A prosthetic forearm turns by hand about the upper arm and must stay where it is put; this piece supplies the friction, 2 to 6 N m, between the arm's metal coupling ring and the socket's clamp ring, which squeezes it from outside. Measured up from the housing's top face, the coupling has a neck of 56.6 mm diameter for 1.6 mm, then flares to a lip of 62 mm, over which the piece must be fitted and replaced by hand. It works dry, near skin and sweat, must lie inside the lip's diameter, and 150 are needed a year.

The piece has to pass a 62 mm lip and then sit on a 56.6 mm neck, so it is a split ring. I choose acetal, which slides on metal without grease and doesn't mind sweat. A flat ring with one slit is a plain outline, cut by laser from 1.5 mm sheet; that thickness leaves 0.1 mm of play in the 1.6 mm neck.

The bore is 56.2 mm, 0.4 under the neck, so that the band holds itself on before the clamp is fitted. The outside is 59.3 mm, well inside the lip. The wall is then 1.55 mm, and opening it to the lip's diameter strains it by about 0.25 % on average, and about twice that opposite the slit. The 2 mm slit opens to about 3.3 mm on the neck, which leaves the clamp ring room to close the band and set the friction.

CAD program (CadQuery, mm):

```python
"""Friction band. A split liner that springs over the lip. The socket's clamp ring squeezes it, and the arm's coupling ring turns in it."""

import cadquery as cq

NECK_D = 56.6
BAND_D, BAND_T, BAND_SLIT, BAND_GRIP = 59.3, 1.5, 2, 0.4  # the friction band in the neck, which the socket's clamp ring squeezes

band = (
    cq.Workplane("XY")
    .circle(BAND_D / 2)
    .circle((NECK_D - BAND_GRIP) / 2)
    .extrude(BAND_T)
    .cut(cq.Workplane("XY").center(-BAND_D / 2, 0).rect(BAND_D, BAND_SLIT).extrude(BAND_T))
)

result = band
```
